Design the lever that presses a small wheel up under the rear edge of a carrier tape, against a feed roller.

- Datum: the pivot axis, with the lever closed. Widths are measured outward from the track rail's inner face, and nothing may reach inside that face.
- Pivot: a fixed 5 mm pin in a fork 8 mm wide, centred at 7.5 mm. The fork's cheeks reach 8 mm to the left and right of the pivot.
- Wheel: 24 mm across, 8 mm wide, inner side flush with the rail's face. Its axis is 38 mm left of the pivot and 15 mm above it. It turns on a 5 mm bore bearing that ends at 8 mm, held by an M5 screw from the inner side.
- Air cylinder: body 19 mm, nose M10 × 1 and 7 mm long, axis horizontal and 35 mm below the pivot, shoulder 33 mm left of it. The rod pushes to the right on the fork's leg with 121 N at 6 bar.
- Swing: 10 degrees, many times a day.
- 200 a year.

The cylinder rides on the lever, so one piece has to hold pivot, wheel and cylinder in line. I mill it from 6061, from both sides, 19 mm wide like the cylinder.

- **Pivot:** a tongue 7.8 mm thick leaves 0.1 mm on each side in the fork. The eye is 5.05 mm, a running fit on the pin.
- **Wheel:** a recess cut to 27 mm across leaves 1.5 mm between wheel and arm. A raised boss 8 mm across touches only the bearing's inner ring. The M5 thread goes through behind it.
- **Cylinder:** a plate 7 mm thick hangs below the arm and takes the whole nose thread. The push bends it at its root with 121 N × 28.5 mm = 3.4 N m. On a section of 19 × 7 mm that is 22 MPa, low enough for frequent cycling.

The wheel presses with 121 × 35 / 38 = 111 N.

The part in CadQuery (millimetres):

```python
"""Rear pinch lever."""

import cadquery as cq

TAPE_Z = 175
EDGE_V = 0
FEED_X = -48
PIVOT_X = -10
PIVOT_Z = 148
WHEEL_D = 24
WHEEL_W = 8
WHEEL_ON_LEVER = (FEED_X - PIVOT_X, TAPE_Z - WHEEL_D / 2 - PIVOT_Z)
LEVER_V, LEVER_W, LEVER_FACE, LEVER_DROP = 0.3, 19, -33, 35
TONGUE_V = (3.6, 11.4)
PIVOT_EYE_D = 5.05
PINCH_NOSE = 10

u, w = WHEEL_ON_LEVER
back, foot, floor = LEVER_FACE + 7, -LEVER_DROP - 9, EDGE_V + WHEEL_W + 1
middle = LEVER_V + LEVER_W / 2

# corners (x, z, radius)
corners = [
    (6.5, -6.5, 6), (6.5, 6.5, 6), (-20, 6.5, 4), (u + 5, w + 7, 5), (u - 7, w + 7, 6), (u - 7, w - 7, 5),
    (LEVER_FACE, -4, 4), (LEVER_FACE, foot, 1), (back, foot, 1), (back, -6.5, 4),
]
lever = (
    cq.Workplane("XZ", origin=(0, LEVER_V, 0))
    .polyline([(x, z) for x, z, r in corners])
    .close()
    .extrude(-LEVER_W)
)
for x, z, r in corners:
    lever = lever.edges("|Y").edges(cq.selectors.NearestToPointSelector((x, middle, z))).fillet(r)

# tongue around the pivot
for v0, v1 in ((0, TONGUE_V[0]), (TONGUE_V[1], LEVER_V + LEVER_W)):
    lever = lever.cut(cq.Workplane("XY", origin=(-12, v0, -7)).box(19, v1 - v0, 14, centered=False))

# wheel pocket, with a boss round the axle
axle = cq.Workplane("XZ", origin=(u, floor, w))
lever = lever.cut(axle.circle((WHEEL_D + 3) / 2).extrude(floor))
lever = lever.union(axle.circle(8 / 2).extrude(1))
lever = lever.cut(axle.workplane(offset=1).circle(5 / 2).extrude(-LEVER_W))  # tapped M5

lever = lever.cut(cq.Workplane("XZ").circle(PIVOT_EYE_D / 2).extrude(-LEVER_W))
lever = lever.cut(
    cq.Workplane("YZ", origin=(LEVER_FACE, middle, -LEVER_DROP)).circle(PINCH_NOSE / 2).extrude(7)
)  # tapped M10 x 1

result = lever
```
